Design the face half of a toy robot's head. The datum is the head's centre, with z up and the face toward -y; the halves meet in the plane y = 0.

- The rear half is half a barrel lying across: radius 39 in the middle, 27.4 at x ±37, with ends out to x ±50. Four pillars with 2.6 mm screw holes bear on the front half 10.5 mm ahead of the centre, at x ±31.5, z ±19. Inside its rim runs a rebate 1.05 mm deep, which starts 0.73 mm under the skin.
- Round eyes, 18.8 mm across, sit at x ±21.2, z -4.5. A lamp board lies 25 mm ahead of the centre, with holes at x ±11, z -4.5.
- Ear discs pass the ends with a 38 mm neck; their 40.6 mm flanges lie inside, from x 46.4 to 47.7.
- An 18 mm neck post enters from below. The plate on it, 25 x 19 x 2, has its top at z -29.
- An infrared receiver, 5 x 7 x 2.8, lies on top at z 37.2 under the window of a crown plate. The plate is 29 mm wide, reaches down to z 26.5 and has an underside of radius 39.95 in the middle. Its two tabs, from x ±11.5 to ±12.7 and from y -4 to 4, reach down to z 35.5.
- The neck takes a 90 N pull and a 0.34 N m twist.
- 200,000 a year.

Nearly everything in the head is laid into this half before the rear closes it, so the shape is mostly seats. I mould it in ABS with 1.6 mm walls, 2.2 in the raised brow and 1.4 under the crown plate, drawn off toward the face.

Pull and twist come in at the neck plate. Two ribs beside the post have slots that take the plate above and below. The rear half has the same, so the plate is trapped without a screw.

The ears are held the same way: their necks lie in half openings, and a rib behind each flange stops it moving inward. The eyes sit in shallow seats square to the curved face, over 15.5 mm windows for the lamps, with the wall thickened behind them. A small cradle carries the receiver.

Six bosses of 5 mm with 1.85 mm pilots take the screws, four for the rear half and two for the lamp board. A lip 0.9 mm high lines up the seam.

CAD program (build123d, mm):

```python
"""Head front."""

import functools
import math
from itertools import accumulate
from build123d import *

WALL = 1.6
DRAFT = 1
LIP, LIP_H = 0.75, 0.9  # locating lip round a shell's rim
SCREW_L = 8
PILOT_D, CLEAR_D, BOSS_D, WELL_D, PILLAR_D, SEAT = 1.85, 2.6, 5, 5.1, 7.6, 1.8
HEAD_R, BARREL_X, BARREL_R = 39, 37, 27.4
RIM = [(30, 0, 0), (30, 23.4, 0), (37.6, 27.9, 0.8), (40, 27.9, 2), (48.9, 26.4, 3.5), (49.7, 21.8, 6), (49.9, 17, 0), (49.9, 0, 0)]  # barrel end: x, radius
RIM_SEAM = [(38.6, 28.1), (40.4, 27.55), (41, 28.1)]  # the groove round each barrel end: x, radius
BROW, BROW_H = [(0, 11, 0), (22, 11.5, 13), (28, 29, 20), (28, 50, 0), (0, 50, 0)], 1.7
CROWN = [(0, 26.5, 0), (9.2, 26.8, 10), (14.6, 36, 8), (14.6, 50, 0), (0, 50, 0)]
CROWN_SUNK = 0.8
CROWN_MARGIN = 1.8  # the sunk border round the crown plate
EYE_X, EYE_Z, EYE_D = 21.2, -4.5, 19
NOSE = [(0, -22.2, 0.4), (3.9, -17.8, 0.3), (0, -17.8, 0)]
EAR_D = 38
FRONT = Plane.XZ
X, Y, Z = Vector(1, 0, 0), Vector(0, 1, 0), Vector(0, 0, 1)


def tan(degrees):
    return math.tan(math.radians(degrees))


def sin(degrees):
    return math.sin(math.radians(degrees))


def cos(degrees):
    return math.cos(math.radians(degrees))


def both(half):
    """A whole outline from its half on +x."""
    return half + [(-p[0], *p[1:]) for p in half[::-1] if p[0]]


def oblong(u0, u1, v0, v1, r=0):
    return [(u0, v0, r), (u1, v0, r), (u1, v1, r), (u0, v1, r)]


def neighbours(points):
    """Each point of a closed outline between the two next to it, and 1 if they run counter-clockwise."""
    spots = [Vector(p[0], p[1]) for p in points]
    threes = list(zip(spots[-1:] + spots[:-1], spots, spots[1:] + spots[:1]))
    return threes, math.copysign(1, sum(b.cross(c).Z for _, b, c in threes))


def grown(points, grow):
    threes, hand = neighbours(points)
    return [b + ((b - a).normalized() + (c - b).normalized()).normalized().cross(Z) * hand * grow for a, b, c in threes]


def outline(points, grow=0):
    """A closed wire, grown all round: a smooth curve through (u, v), or a polygon of (u, v, corner radius)."""
    threes, hand = neighbours(points)
    if len(points[0]) == 2:
        return Wire([Edge.make_spline(grown(points, grow), periodic=True, parameters=[0, *accumulate((c - b).length for _, b, c in threes)])])
    corners = []
    for (a, b, c), (_, _, r) in zip(threes, points):
        come, go = (b - a).normalized(), (c - b).normalized()
        turn = math.atan2(come.cross(go).Z, come.dot(go))
        if abs(turn) < 1e-6:
            continue
        tip = b + (come + go).normalized().cross(Z) * hand * grow / math.cos(turn / 2)
        r = max(r + grow * hand * math.copysign(1, turn), 0.1) if r else 0
        leg = r * math.tan(abs(turn) / 2)
        corners.append((tip - come * leg, tip + (go - come).normalized() * r * (1 / math.cos(turn / 2) - 1), tip + go * leg, r))
    edges = []
    for (start, middle, end, r), following in zip(corners, corners[1:] + corners[:1]):
        edges += ([Edge.make_three_point_arc(start, middle, end)] if r else []) + [Edge.make_line(end, following[0])]
    return Wire(edges)


def prism(points, at, start, end, grow=0, draft=DRAFT):
    """The outline drawn along the plane's normal; it narrows by the draft from start to end."""
    first = at.offset(start) * outline(points, grow)
    if not draft:
        return Solid.extrude(Face(first), at.z_dir * (end - start))
    return Solid.make_loft([first, at.offset(end) * outline(points, grow - abs(end - start) * tan(draft))], ruled=True)


def turned(points, at=(0, 0, 0), way=Z, seam=None, wall=0):
    """A round body from its section of (place along the axis, radius, corner radius); with a wall, the room inside it."""
    way = Vector(way).normalized()
    out = Vector(seam) if seam else Plane((0, 0, 0), z_dir=way).x_dir
    points = [(p[0], p[1] or -wall, (*p, 0)[2]) for p in points]
    return Solid.revolve(Face(Plane(at, x_dir=way, z_dir=way.cross(out)) * outline(points, -wall)), 360, Axis(at, way))


def post(at, way, d, length, draft=0):
    """A pin, boss or hole of diameter d at its start, narrowing by the draft."""
    plane = Plane(at, z_dir=way)
    return Solid.make_cone(d / 2, d / 2 - length * tan(draft), length, plane) if draft else Solid.make_cylinder(d / 2, length, plane)


def block(xs, ys, zs):
    return Solid.make_box(*(abs(b - a) for a, b in (xs, ys, zs)), Plane((min(xs), min(ys), min(zs))))


def rim_band(skin, side, way, outer, inner, start, end):
    """A band round a half shell's rim between two depths of its wall, from start to end along way, which points into that half."""
    def flat(wall):
        face = max((f for f in skin(side, wall).faces() if f.is_planar and f.normal_at().dot(way) < -0.999), key=lambda f: f.area)
        return face.translate(way * (start - face.center().dot(way)))
    return Solid.extrude(flat(outer), way * (end - start)) - Solid.extrude(flat(inner).translate(-way), way * (end - start + 2))


def lip(skin, side, way, wall=WALL):
    return rim_band(skin, side, way, wall - LIP - 0.05, wall - 0.05, -LIP_H, 0.3)


class Screwing:
    """A tapping screw that draws a pillar onto a boss. at: the middle of the face where the two meet; way: the way the screw is driven."""

    def __init__(self, at, way, depth=SCREW_L, socket=0.8):
        self.at, self.way, self.depth, self.socket = Vector(at), Vector(way), depth, socket

    def boss(self, length=16):
        return post(self.at, self.way, BOSS_D, length, -0.6)

    def pilot(self):
        return turned([(-0.2, 0), (-0.2, PILOT_D / 2 + 0.5), (0.3, PILOT_D / 2), (self.depth, PILOT_D / 2 - self.depth * tan(0.6)), (self.depth, 0)], self.at, self.way)

    def pillar(self, length=70):
        return post(self.at + self.way * self.socket, -self.way, PILLAR_D, length, -0.6)

    def well(self, length=70):
        """The head's well, the shank's hole, and the socket that centres the boss."""
        mouth = [(0, CLEAR_D / 2), (0, BOSS_D / 2 + 0.08), (self.socket + 0.1, BOSS_D / 2 + 0.25)] if self.socket else [(0.1, CLEAR_D / 2)]
        return turned([(-length, 0), (-length, WELL_D / 2 + length * tan(0.6)), (-SEAT, WELL_D / 2), (-SEAT, CLEAR_D / 2), *mouth, (self.socket + 0.1, 0)], self.at, self.way)

    def pin(self, length=70):
        """The room within the pillar that the well's core pin takes."""
        return post(self.at - self.way * SEAT / 2, -self.way, WELL_D + 0.8, length, -0.6)

    def place(self, seat=SEAT, hand=1):
        """Where the screw's head bears; hand -1: mirrored across x = 0."""
        at, way = (Vector(hand * v.X, v.Y, v.Z) for v in (self.at, self.way))
        return Location(Plane(at - way * seat, z_dir=-way))


def shell(skin, room, fittings, way):
    """A half shell with its bosses and ribs; way points from the parting into it. Fittings made by rib() end at the parting, the others may stand past it."""
    past = Solid.make_box(400, 400, 99, Plane((-200, -200, 0))).moved(Location(Plane((0, 0, 0), z_dir=-way)))
    tips = [f & past for f in fittings if max(-Vector(v).dot(way) for v in f.vertices()) > 1.6]
    return (skin - room.cut(*fittings)).fuse(*tips) if tips else skin - room.cut(*fittings)


def rib(points, at, tip, root):
    """A rib or pad that thickens from its tip to its root."""
    return prism(points, at, tip, root, draft=-0.6)


def beside(side, wall=0):
    """All that lies on that side of the parting y = 0."""
    return block((-99, 99), (-side * (wall > 0), side * 99), (-99, 199))


@functools.cache
def barrel(wall=0):
    """The head's barrel."""
    ends = [(x, BARREL_R - wall * 1.17) for x in (-BARREL_X, BARREL_X)]
    rim = Wire([Edge.make_three_point_arc(ends[0], (0, HEAD_R - wall), ends[1]), *Wire.make_polygon([ends[1], (BARREL_X, 0), (-BARREL_X, 0), ends[0]], close=False).edges()])
    return Solid.revolve(Face(rim), 360, Axis.X).rotate(Axis.X, -90)


@functools.cache
def head(side, wall=0):
    """With a wall: its room, which follows the raised brow."""
    ends = [turned(RIM, way=s * X, seam=-side * Y, wall=wall) for s in (1, -1)]
    brow = barrel(wall * 1.35 - BROW_H) & prism(both(BROW), FRONT, 2 * side, -side * 45, -wall)
    return barrel(wall).fuse(*ends, brow) & beside(side, wall)


HEAD_SCREWS = [Screwing((x, -10.5, z), -Y, 10) for x in (-31.5, 31.5) for z in (-19, 19)]
EYE_BOARD_Y = -25
EYE_BOARD_SCREWS = [Screwing((x, EYE_BOARD_Y, EYE_Z), -Y, 10.5) for x in (-11, 11)]
EYE_SEAT, EYE_WINDOW_D = 1.4, 15.5
EAR_FLANGE = (46.4, 47.7, 40.6)  # from x, to x, diameter
NECK_D, NECK_PLATE, NECK_PLATE_Z = 18, (12.5, 9.5, 2), -29  # the plate on top of the neck post: half width, half depth, thickness; its top
CROWN_TAB = (11.5, 12.7, 4)  # from x, to x, half width
RECEIVER_Z = 37.2
RECEIVER = (5, 7, 2.8)


def eye_place(s):
    """The eye's seat on that side; z points out of the head."""
    curve = (BARREL_X**2 + (HEAD_R - BARREL_R) ** 2) / (2 * (HEAD_R - BARREL_R))
    tilt = math.degrees(math.asin(EYE_X / curve))
    r = HEAD_R - curve * (1 - cos(tilt))
    outward = Vector(0, -math.sqrt(r * r - EYE_Z**2), EYE_Z)
    normal = X * s * sin(tilt) + outward.normalized() * cos(tilt)
    return Plane(X * s * EYE_X + outward - normal * EYE_SEAT, z_dir=normal)


def head_fittings(side):
    """What both halves have inside: ribs behind the ear flanges, and two ribs whose slots take the neck post's plate, against pull and twist."""
    ribs = [rib(oblong(s * 41, s * (EAR_FLANGE[0] - 0.25), -0.6, 0.6), FRONT, -side * 17, -side * 29) for s in (1, -1)]
    _, deep, thick = NECK_PLATE
    gap = prism(oblong(-14, 14, NECK_PLATE_Z - thick, NECK_PLATE_Z), FRONT, -side * (deep + 0.1), side * 2, 0.05, -1.5)
    return ribs + [rib(oblong(s * (NECK_D / 2 + 0.25), s * (NECK_D / 2 + 1.45), -38.5, NECK_PLATE_Z + 5), FRONT, side * 1.2, -side * 30) - gap for s in (1, -1)]


def head_trim(side):
    """What is sunk into both halves: the crown's seat with its border, and the seams of the barrel's ends."""
    seat = prism(both(CROWN), FRONT, 2 * side, -side * 45, CROWN_MARGIN, -0.6) - barrel(CROWN_SUNK - BROW_H)
    return [seat, *[turned(RIM_SEAM, way=s * X, seam=-side * Y) for s in (1, -1)]]


def head_notches(side):
    """The openings in the rim: for ears and neck; in front for the receiver and the crown's tabs; behind for the whole crown, so that the rear half slides off it."""
    window = prism(oblong(-RECEIVER[0] / 2 - 0.15, RECEIVER[0] / 2 + 0.15, RECEIVER_Z - 0.06, 45), FRONT, side * 2, -side * (RECEIVER[1] / 2 + 0.1), draft=0.6)
    tabs = [prism(oblong(s * (CROWN_TAB[0] - 0.2), s * (CROWN_TAB[1] + 0.2), 30, 45), FRONT, side * 2, -side * (CROWN_TAB[2] + 0.2), draft=0.6) for s in (1, -1)]
    top = [*tabs, window] if side < 0 else [prism(both(CROWN), FRONT, 2, -45, 0.1, 0.6)]
    return [*top, *[post((s * 47, 0, 0), s * X, EAR_D + 0.3, 5) for s in (1, -1)], post((0, 0, -42), Z, NECK_D + 0.2, 9)]


UNDER_CROWN = ((-19.5, 19.5), (-5, 5), (20, 50))  # no lip here

pads = [post((s * EYE_X, -20, EYE_Z), -Y, EYE_D + 3, 25, -DRAFT) - barrel(WALL + 0.8) for s in (1, -1)]
cradle = rib(oblong(-3.9, 3.9, RECEIVER_Z - 1.3, 40), FRONT, -1.2, 18)
screws = HEAD_SCREWS + EYE_BOARD_SCREWS
with BuildPart() as front:
    add(shell(head(-1), head(-1, WALL), [*head_fittings(-1), *pads, cradle, *[s.boss(18) for s in screws]], -Y))
    add(lip(head, -1, -Y) - block(*UNDER_CROWN))
    add([*head_trim(-1), *head_notches(-1)], mode=Mode.SUBTRACT)
    for s in (1, -1):
        add(post(eye_place(s).origin, eye_place(s).z_dir, EYE_D, 4, -24), mode=Mode.SUBTRACT)
        add(post((s * EYE_X, -24, EYE_Z), -Y, EYE_WINDOW_D, 20, -DRAFT), mode=Mode.SUBTRACT)
    add(prism(both(NOSE), FRONT, 25, 40, draft=0) - barrel(0.7), mode=Mode.SUBTRACT)
    add([s.pilot() for s in screws], mode=Mode.SUBTRACT)

result = front.part
```
